A coil cart's welded frame needs its top plate, which also carries two bolted coil saddles. Forty a year. Datum: the plate's centre, x across, y along, in mm.

- Below it stand two side boxes (12 mm webs, outer faces at x = ±1075 and inner faces at ±935), seven cross webs, 15 mm thick, at y = -2190, -1510, -960, -440, 440, 760 and 1400, and ribs at x = ±220 and ±660.
- Saddle bolts are M16 × 30 and pass a 3 mm washer and a 10 mm foot. They stand at x = ±340 and ±1020, y = ±415, ±1134, ±1446 and ±2165.
- It must cover skirts whose faces are at x = ±1139 and y = ±2379, and stay at least 67 mm inside safety edges that reach ±1229 and ±2469: that is how far the cart runs on at full speed once an edge touches.
- Each saddle brings 147 kN. The frame bends by 110 kN m, with its lower flanges 195 below this plate's middle.
- The underside cannot be reached inside the boxes.

The bolts at x = ±1020 come down inside closed boxes, where no nut can be held, so the plate itself must be the nut. That settles the thickness: 16 mm gives an M16 thread one diameter of engagement, and the bolts reach 17 mm in, just through.

Bending asks far less. 110 kN m over 195 mm is 564 kN, spread over 2300 × 16 mm, or 15 MPa. S235 is ample and welds easily.

At 4800 × 2300 mm the plate overhangs the skirts by 21 mm at the ends and 11 at the sides, and ends 79 mm behind the safety edges at the sides but only 69 at the ends. The cart needs 67 to stop, so 2 mm are left and the plate must not grow longer. It is cut flat in one piece. The 32 holes are drilled and tapped after welding, so that weld shrinkage does not shift the saddle pattern. They miss the ribs at ±220 and ±660, and the nearest cross webs by 9.5 mm.

CAD program (CadQuery, mm):

```python
"""Deck; z = 0 is its underside."""

import math
import cadquery as cq

DECK_L = 4800
DECK_W = 2300
DECK_T = 16
SADDLE_Y = 1290
SADDLE_U = 855
SLOPE = 22
SHOULDER_U = 522
BASE_LIP = 40
SADDLE_BOLT_XS = (-1020, -340, 340, 1020)
ACCESS_S = 395
COS = math.cos(math.radians(SLOPE))
SADDLE_BOLT_US = (round(SHOULDER_U - ACCESS_S * COS), SADDLE_U + BASE_LIP / 2)
ENDS = (-1, 1)  # front, rear

DECK_TAPS = [(x, e * SADDLE_Y + way * u) for e in ENDS for way in (1, -1) for u in SADDLE_BOLT_US for x in SADDLE_BOLT_XS]

result = (
    cq.Workplane("XY")
    .rect(DECK_W, DECK_L)
    .extrude(DECK_T)
    .faces(">Z")
    .workplane(origin=(0, 0, DECK_T))
    .pushPoints(DECK_TAPS)
    .hole(16)
)
```
